- Holds an upright waste chute for used needles in a deck plate.
- Chute: stainless tube, 76 mm outside, 1.5 mm wall, about 1.1 kg; its mouth is 155 mm above the deck.
- Deck: 10 mm aluminium with a 78 mm hole on the chute's axis and M4 threads 48 mm to each side.
- Spills on the deck must not run down through the gap round the tube.
- A stalled carriage may push the mouth sideways with 113 N, along the line of the threads.
- Contact with blood and strong disinfectant; no crevices that cannot be wiped.
- One per machine, 100 a year.

The tube is stainless and wants a joint without gaps, so the flange is 304 as well and is welded on. A flat ring with two ears, laser-cut from 2 mm sheet, is all it takes.

The bore is 76.2 mm, which slides over the tube and leaves 0.1 mm all round for a clean TIG seam. The ring is 86 mm across and laps 4 mm over the deck's 78 mm hole. Laid dry, it does not keep a spill out: a film creeps under the lap and down the screws, where no cloth reaches it. Ring, ears and screws are therefore bedded in neutral-curing silicone when the chute is fitted. The screws are tightened while it is wet, so that the ring still bears on the deck, and the bead that squeezes out is wiped to a smooth fillet all round.

The ears are 18 mm wide with 4.5 mm holes, 96 mm apart. With 113 N at the mouth, 155 mm up, the flange tilts about the far edge of the deck's hole, 87 mm from the loaded screw, which then pulls 201 N. The flange is held only at the seam, 10 mm away, where that makes 2,010 N mm. On the ear's width of 18 mm, which gives 12 mm³, it comes to about 170 MPa, still under the 210 MPa or so at which 304 yields.

It is tumbled before welding and passivated after it.

The part in build123d (millimetres):

```python
"""Chute flange."""

from build123d import *

CLEAR = {2: 2.4, 3: 3.4, 4: 4.5, 5: 5.5, 6: 6.6}
CHUTE_D = 76
CHUTE_HOLES = 96


def grid(xs, ys, zs):
    """All points of the given coordinates; each is one number or several."""
    xs, ys, zs = ((v,) if isinstance(v, (int, float)) else v for v in (xs, ys, zs))
    return [(x, y, z) for x in xs for y in ys for z in zs]


def pair(pitch, middle=0):
    return middle - pitch / 2, middle + pitch / 2


with BuildPart() as flange:
    with BuildSketch():
        Circle(CHUTE_D / 2 + 5)  # laps the deck's hole, and is bedded in silicone there
        SlotCenterToCenter(CHUTE_HOLES, 18)
        Circle(CHUTE_D / 2 + 0.1, mode=Mode.SUBTRACT)
        with Locations(grid(pair(CHUTE_HOLES), 0, 0)):
            Circle(CLEAR[4] / 2, mode=Mode.SUBTRACT)
    extrude(amount=2)

result = flange.part
```
